To calibrate the force cells of a towing rig, the crew pull on an eye above a beam. Two of these spacers carry the eye's bracket, so two are needed a year.

Take the beam's top face as datum. It is a 5 mm aluminium web with an M5 thread under each spacer. The bracket's underside is 34 mm above it and has a 5.5 mm hole in line with each thread. The eye is 80 mm above the datum. The pull is 200 N, horizontal and along the beam, shared by both spacers. The nearest opening in the web begins about 18 mm from the spacer's axis.

The eye must not rock under the pull, or the calibration is wrong. Conditions are damp.

Rocking decides the diameter. Each spacer takes 100 N at 80 mm, a moment of 8 N m at its foot. A 16 mm spacer bears on 15 mm inside its chamfer, so the screw through the middle must hold it down with 8 / 0.0075 = 1,070 N to keep it from tipping. But one side of the foot begins to lift long before the spacer tips. On the ring between bore and chamfer, 153 mm² with a section modulus of 325 mm³, the moment pulls with 8,000 / 325 = 24.6 MPa at the rim, so the screw must press with 24.6 x 153 = 3,760 N to keep all of it shut. An M5 screw of A2-70 stainless, tightened to 4.5 N m, gives about 4,500 N. That is only a fifth to spare, and even with a torque wrench the force can fall short by a quarter, to about 3,400 N. One edge of the foot then lifts, so 16 mm, as drawn, is not sure to keep the eye from rocking. PILLAR_D must become 20: the ring then has 260 mm² and a section modulus of 669 mm³, and needs only 8,000 / 669 x 260 = 3,110 N. Tighten the screw with a torque wrench all the same. At 20 mm the foot still keeps 8 mm clear of the web's opening.

Bending in the spacer itself is about 20 MPa, so 6061 is enough, and it matches the aluminium web below.

The part is a plain sleeve, turned from bar: 34 mm long, with a 5.5 mm bore for one long screw from bracket to beam. What matters is that both ends are square and both pieces equally long, since any difference tilts the bracket. The outer edges have 0.5 mm chamfers; those of the bore are only deburred.

The model, in build123d:

```python
"""Pillar."""

from build123d import *

CLEAR = {3: 3.4, 4: 4.5, 5: 5.5, 6: 6.6, 8: 9}
PILLAR_D = 16
PILLAR_H = 34


def sleeve(d, bore, length, edge=0.3):
    return [(bore / 2, 0), (d / 2 - edge, 0), (d / 2, edge), (d / 2, length - edge), (d / 2 - edge, length), (bore / 2, length)]


PILLAR_PROFILE = sleeve(PILLAR_D, CLEAR[5], PILLAR_H, 0.5)
profile = PILLAR_PROFILE

with BuildPart() as part:
    with BuildSketch(Plane.XZ):
        Polygon(*profile, align=None)
    revolve(axis=Axis.Z)

result = part.part
```
